We need the cover of a toy's gearbox, which also carries the motor; 100,000 a year. Datum: axis of the output shaft, z = 0 at the tub's rim, z up.

- Tub: outside x −24 to 12.8, y −22.8 to 14.6, corner radius 12, wall 1.4. Its flange reaches x = ±29.9, with holes for 2.6 mm screws at (−22.3, −18.7), (−22.3, 10.5), (21.5, 9.5) and (22.5, −18).
- The toy's body grips lid and flange in slots of two ribs, at x = ±26.9 to 28.1, y ±10.1, up to z 1.65. Ahead of the slots and behind them, the ribs are solid.
- Three 2 mm gear pins, pressed in the tub, end at z 0.4: at (−2.97, −12.24), (−12.35, −6.49) and (−11.95, 4.00). Their wheels' tops are at z −1.8, −4.6 and −7.6. The second wheel's rim passes 1.65 mm from the third pin's axis.
- Output shaft: a 2.5 mm tip from z −4.7 to −1.5, with about 5 N sideways.
- Motor on top, shaft down at (6.42, −8.82): can 20 by 15 mm, boss 6.15 mm. The body holds it down.

One ABS moulding can place motor, shaft and cover, so no separate bracket adds its error to the first mesh. The plate is 1.6 mm thick, and its side lugs fit the body's grip.

The motor's boss sits in a 6.2 mm hole, which sets the centre distance. A cradle 12 mm high round the can stops it from turning. A lip under the plate, 0.04 mm clear of the tub's wall, locates the lid.

Under the plate, three posts reach down to 0.2 mm above their wheels and keep these from climbing. The tub already places the pins, so the posts' holes are 2.12 mm and only steady them; a tighter fit would fight the tub. The third post is 4.4 mm thick, and the second wheel would cut into it. I take away its side toward that wheel, down from just above the wheel's top.

A fourth post, with a 2.6 mm bore, bears the output shaft's tip over some 2.2 mm. That is enough for 5 N.

CAD program (CadQuery, mm):

```python
"""Gearbox lid. Here z = 0 lies 162.4 mm under the tub's rim; x and y are the brief's."""

import math
import cadquery as cq

WALL = 1.6
SEAM = 0.2  # gap between a shell and the piece that it holds
RIB = 1.2
COVE = 0.8
CLEAR = 2.8
RUNNING = 0.12
CLOSE, SNUG = 0.1, 0.04  # play of the output shaft's bore, and gap between the lip and the tub's wall


def sin(angle):
    return math.sin(math.radians(angle))


def cos(angle):
    return math.cos(math.radians(angle))


def tan(angle):
    return math.tan(math.radians(angle))


def polar(radius, angle, about=(0, 0)):
    return about[0] + radius * cos(angle), about[1] + radius * sin(angle)


def block(outline, *levels):
    """A rounded oblong (u0, u1, v0, v1, radius) through levels (z, inset): drafts, bevels and steps."""
    u0, u1, v0, v1, r = outline
    sections = [
        cq.Sketch()
        .rect(u1 - u0 - 2 * by, v1 - v0 - 2 * by)
        .vertices()
        .fillet(r - by)
        .moved(cq.Location(cq.Vector((u0 + u1) / 2, (v0 + v1) / 2, z)))
        for z, by in levels
    ]
    return cq.Workplane("XY").placeSketch(*sections).loft(ruled=True)


def pin(at, *levels):
    """A round boss or hole through levels (z, diameter)."""
    profile = [(0, levels[0][0]), *((d / 2, z) for z, d in levels), (0, levels[-1][0])]
    return cq.Workplane("XZ", origin=(at[0], at[1], 0)).polyline(profile).close().revolve(360, (0, 0), (0, 1))


def post(at, d, start, end, draft=0.6):
    return pin(at, (start, d), (end, d - 2 * abs(end - start) * tan(draft)))


CRADLE_X = 26.9
AXLE_D = 2
STAGES = (0.5, 8, 32), (0.5, 10, 34), (0.5, 10, 32), (0.6, 10, 32)  # module, pinion, wheel: 139 to 1
STAGE_ANGLES = 20, -31.5, -92.2, 161.5  # from each wheel's axis to its pinion's
WHEEL_Z = (158.3, 160.6), (155.3, 157.8), (151.8, 154.8), (146.4, 150.4)
GEAR_PIN_Z, GEAR_PIN_L = 142.8, 20
TUB = -24, 12.8, -22.8, 14.6, 12
TUB_TOP = 162.4
TUB_WALL = 1.4
LID_TOP = TUB_TOP + WALL
LUG_HALF = 10
GEARBOX_SCREWS = [(-22.3, -18.7), (-22.3, 10.5), (21.5, 9.5), (22.5, -18)]
CLUTCH_SPRING = dict(wire=0.7, outer=5.8, active_coils=3.5, free_length=9, fitted_length=6)  # 16 N: it slips at 0.11 N m
SHAFT_TOP, SHAFT_COLLAR, SHAFT_TIP = WHEEL_Z[3][1] + CLUTCH_SPRING["fitted_length"], (6.4, 1.3), (2.5, 3.2)


def axes():
    """The axes of the motor and of the four wheels."""
    places = [(0, 0)]
    for (module, small, large), angle in zip(STAGES[::-1], STAGE_ANGLES[::-1]):
        places = [polar(module * (small + large) / 2, angle, places[0]), *places]
    return places


GEAR_AT = axes()
MOTOR_AT = GEAR_AT[0]


def make_gearbox_lid():
    x, y = MOTOR_AT
    can = x - MOTOR_D / 2, x + MOTOR_D / 2, y - MOTOR_FLATS / 2, y + MOTOR_FLATS / 2, 3.4
    pin_top, bush = GEAR_PIN_Z + GEAR_PIN_L + 0.1, SHAFT_TOP + SHAFT_COLLAR[1] + 0.4

    lugs = (
        cq.Workplane("XY", origin=(0, 0, TUB_TOP))
        .rect(2 * (CRADLE_X + 3), 2 * LUG_HALF)
        .extrude(WALL)
        .edges("|Z")
        .fillet(1)
    )
    lid = (
        cq.Workplane("XY", origin=(0, (14.6 - 22.8) / 2, TUB_TOP))
        .rect(2 * (CRADLE_X - SEAM), 14.6 + 22.8)
        .extrude(WALL)
        .edges("|Z")
        .fillet(2)
        .union(lugs)
        .union(block(can, (LID_TOP, -WALL), (LID_TOP + 12, 12 * tan(0.6) - WALL)))
        .cut(block(can, (LID_TOP, -0.06), (LID_TOP + 11.5, -0.18), (LID_TOP + 12, -0.5)))
    )

    # both roots of the cradle
    roots = cq.selectors.BoxSelector(
        (can[0] - 2, can[2] - 2, LID_TOP - 0.1),
        (can[1] + 2, can[3] + 2, LID_TOP + 0.1),
        boundingbox=True,
    )
    lid = lid.edges(roots).fillet(COVE)

    for at, z in zip(GEAR_AT[1:4], WHEEL_Z):
        lid = lid.union(post(at, 4.4, TUB_TOP, z[1] + SEAM))

    # the second wheel passes the third's post
    low, high = WHEEL_Z[2][1], WHEEL_Z[1][1] + 2 * SEAM
    spread = 2 * (high - low) * tan(1)
    passage = (
        cq.Workplane(cq.Plane((*GEAR_AT[3], low), (*polar(1, STAGE_ANGLES[2]), 0), (0, 0, 1)))
        .center(1.5, 0)
        .rect(3 + spread, 6 + spread)
        .workplane(offset=high - low)
        .rect(3, 6)
        .loft(ruled=True)
    )
    lid = lid.cut(passage)

    # bears the upright shaft's tip
    lid = lid.union(post((0, 0), 5.4, TUB_TOP, bush)).cut(
        pin((0, 0), (bush, SHAFT_TIP[0] + 0.7), (bush + 0.3, SHAFT_TIP[0] + CLOSE), (TUB_TOP, SHAFT_TIP[0] + CLOSE))
    )

    # a lip locates it in the tub
    outside, inside = TUB_WALL + SNUG, TUB_WALL + RIB
    lip = block(TUB, (TUB_TOP, outside), (TUB_TOP - 0.9, outside + 0.02), (TUB_TOP - 1.3, outside + 0.4)).cut(
        block(TUB, (TUB_TOP, inside), (TUB_TOP - 2, inside - 2 * tan(1)))
    )
    lid = lid.union(lip)

    # the tub places the pins, and these holes only steady them
    for at, z in zip(GEAR_AT[1:4], WHEEL_Z):
        lid = lid.cut(
            pin(
                at,
                (pin_top, AXLE_D + RUNNING),
                (z[1] + 0.5, AXLE_D + RUNNING + 2 * (pin_top - z[1] - 0.5) * tan(0.6)),
                (z[1] + SEAM, AXLE_D + 0.6),
            )
        )

    return (
        lid.copyWorkplane(cq.Workplane("XY", origin=(0, 0, TUB_TOP)))
        .pushPoints(GEARBOX_SCREWS)
        .circle(CLEAR / 2)
        .cutBlind(WALL)
        .copyWorkplane(cq.Workplane("XY", origin=(0, 0, TUB_TOP)))
        .pushPoints([MOTOR_AT])
        .circle((MOTOR_BOSS + 0.05) / 2)
        .cutBlind(WALL)
    )


MOTOR_D = 20
MOTOR_FLATS = 15
MOTOR_BOSS = 6.15

result = make_gearbox_lid()
```
